This piece ties two lifting-arm pivots and their worm drive to the welded floor of a parking robot. The chassis draws out of true as it is welded.

Datum: x from the robot's centreline, y from midway between the pivots, z from the floor plate.

- Pivot housings at (490, ±200): 64 mm spigot, 5 deep; M8 at (458 and 522, ±232) and (444 and 536, ±130).
- Worm axis at x = 358.5. Its supports have 12 mm dowels at x ±18 from it, y ±130 and ±296, and M10 at x ±45, y ±130, ±271 and ±296.
- All these seats lie at z = 10.
- Worm cases, also at z = 10: M5 at (311, ±165 and ±235). Sensor, at z = 12: M5 at (516, ±20).
- An 80 mm reducer at y = 0 dips as its motor is changed.
- Welded on top: 8 mm ribs at y = ±79 to ±87 as far as x = 400, then 20 mm posts at y = ±71 to ±91 as far as x = 540.
- The floor plate laps only 10 mm under the inner edge and the two ends. The rest is open below.

The car's weight alone makes each housing push 17.5 kN sideways and 3.7 kN down. Room: x 301 to 548, between ribs at y = ±344. Water collects here. 200 a year.

Pivots and worm must keep their 131.5 mm spacing, but welding would spoil any seat cut beforehand. I laser-cut the outline from 12 mm S355, which welds well, and leave the accurate work until the chassis is welded and relieved. Then 2 mm is skimmed off between 100 and 336 mm either side of the middle. That puts all seats but the sensor's in one plane at 10 mm, and the bores and dowel holes follow in the same set-up.

The 64 mm bores take the side load. With a 0.5 mm lead-in, the spigot bears at 17,500 / (64 × 4.5) = 61 MPa, so the screws needn't carry it in shear. The threads are cut straight into the plate.

An 84 × 100 mm window lets the reducer dip. Four 9 mm holes drain the water. The outer corners are rounded to 55 mm about the pivot housings.

CAD program (CadQuery, mm):

```python
"""Gear bed."""

import cadquery as cq

LEAD_IN = 0.5
DOWEL_GRIP = 0.02
RIB_T = 6
SIDE_RIB_X = 425
OUTER_RIB_Y = 344
BED_T = 12
BED_X = 302
BED_SHOULDER = 305
BED_WINDOW = (84, 100)
BED_SKIM, BED_SKIM_FROM, BED_SKIM_TO, BED_DRAINS = 2, 100, 336, [(x, y) for x in (425, 480) for y in (-45, 45)]
PIVOT_X = 490
PIVOT_Y = 200
HOUSING_R = 57
SPIGOT_D = 64
STOP_POST_AT = (46, -70)
BLOCK_SCREWS = [(-32, 32), (32, 32), (-STOP_POST_AT[0], STOP_POST_AT[1])]
WORM_MODULE = 5
WHEEL_TEETH = 40
WORM_D = 63
SECTOR_R = WORM_MODULE * WHEEL_TEETH / 2
WORM_CENTRES = SECTOR_R + WORM_D / 2
WORM_X = PIVOT_X - WORM_CENTRES
WORM_NEEDLE = (35, 42, 20)
SUPPORT_FACE = 60
SUPPORT_SCREW = 45
SUPPORT_ROWS = (11, 36)
INNER_SUPPORT_WALL = (58, WORM_NEEDLE[2])
SUPPORT_DOWEL = 12
SUPPORT_DOWEL_X = 18
CASE_SCREWS = [(-47.5, y) for y in (-35, 35)]
TYRE_SENSOR_X = 516
SENSOR_SCREWS = (-20, 20)
CLEARANCE = {3: 3.4, 4: 4.5, 5: 5.5, 6: 6.6, 8: 9, 10: 11}


def drilled(body, points, d):
    return body.copyWorkplane(cq.Workplane(origin=(0, 0, BED_T))).pushPoints(points).hole(d)


def seat(body, points, d, z):
    """A reamed or bored seat with its lead-in."""
    return body.copyWorkplane(cq.Workplane(origin=(0, 0, z))).pushPoints(points).cskHole(d, d + 2 * LEAD_IN, 90)


def at_pivots(points):
    """Points beside the pivot of the +y arm, and their mirror images beside its twin."""
    return [(PIVOT_X + x, s * (PIVOT_Y + y)) for s in (1, -1) for x, y in points]


def beside_worms(x, rows):
    """Points x to either side of both worms, in rows that are measured outward from the pivot."""
    return at_pivots([(s * x - WORM_CENTRES, y) for y in rows for s in (-1, 1)])


INNER_SUPPORT_Y = -SUPPORT_FACE - INNER_SUPPORT_WALL[1] / 2
SUPPORT_SCREWS = beside_worms(SUPPORT_SCREW, [INNER_SUPPORT_Y] + [SUPPORT_FACE + y for y in SUPPORT_ROWS])
SUPPORT_DOWELS = beside_worms(SUPPORT_DOWEL_X, [INNER_SUPPORT_Y, SUPPORT_FACE + SUPPORT_ROWS[1]])
CASE_SCREW_SPOTS = at_pivots([(x - WORM_CENTRES, y) for x, y in CASE_SCREWS])


def make_gear_bed():
    """Its seats, registers and dowel holes are cut in the welded chassis, in one set-up with the tops of the posts welded on it and of the ledges that carry the drive units' bridges."""
    lobe, seat_z = HOUSING_R - 2, BED_T - BED_SKIM
    side = [(BED_X, OUTER_RIB_Y), (SIDE_RIB_X + RIB_T, OUTER_RIB_Y), (SIDE_RIB_X + RIB_T, BED_SHOULDER), (PIVOT_X + lobe, PIVOT_Y + 30)]
    bed = (
        cq.Workplane("XY")
        .polyline([(x, -y) for x, y in side] + side[::-1])
        .close()
        .extrude(BED_T)
        .edges("|Z and >X")
        .fillet(lobe)
    )
    # the reducer dips into it as its motor is swung up to be changed
    window = cq.Workplane(origin=(WORM_X, 0, 0)).rect(*BED_WINDOW).extrude(BED_T).edges("|Z").fillet(5)
    skim = (
        cq.Workplane(origin=(0, 0, seat_z))
        .pushPoints([(PIVOT_X, s * (BED_SKIM_FROM + BED_SKIM_TO) / 2) for s in (-1, 1)])
        .box(PIVOT_X, BED_SKIM_TO - BED_SKIM_FROM, BED_SKIM, centered=(True, True, False))
    )
    bed = bed.cut(window).cut(skim)
    bed = seat(bed, at_pivots([(0, 0)]), SPIGOT_D, seat_z)
    bed = seat(bed, SUPPORT_DOWELS, SUPPORT_DOWEL - DOWEL_GRIP, seat_z)
    bed = drilled(bed, at_pivots(BLOCK_SCREWS + [STOP_POST_AT]), 8)
    bed = drilled(bed, SUPPORT_SCREWS, 10)
    bed = drilled(bed, CASE_SCREW_SPOTS, 5)
    bed = drilled(bed, BED_DRAINS, CLEARANCE[8])
    bed = drilled(bed, [(TYRE_SENSOR_X, y) for y in SENSOR_SCREWS], 5)
    return bed


result = make_gear_bed()
```
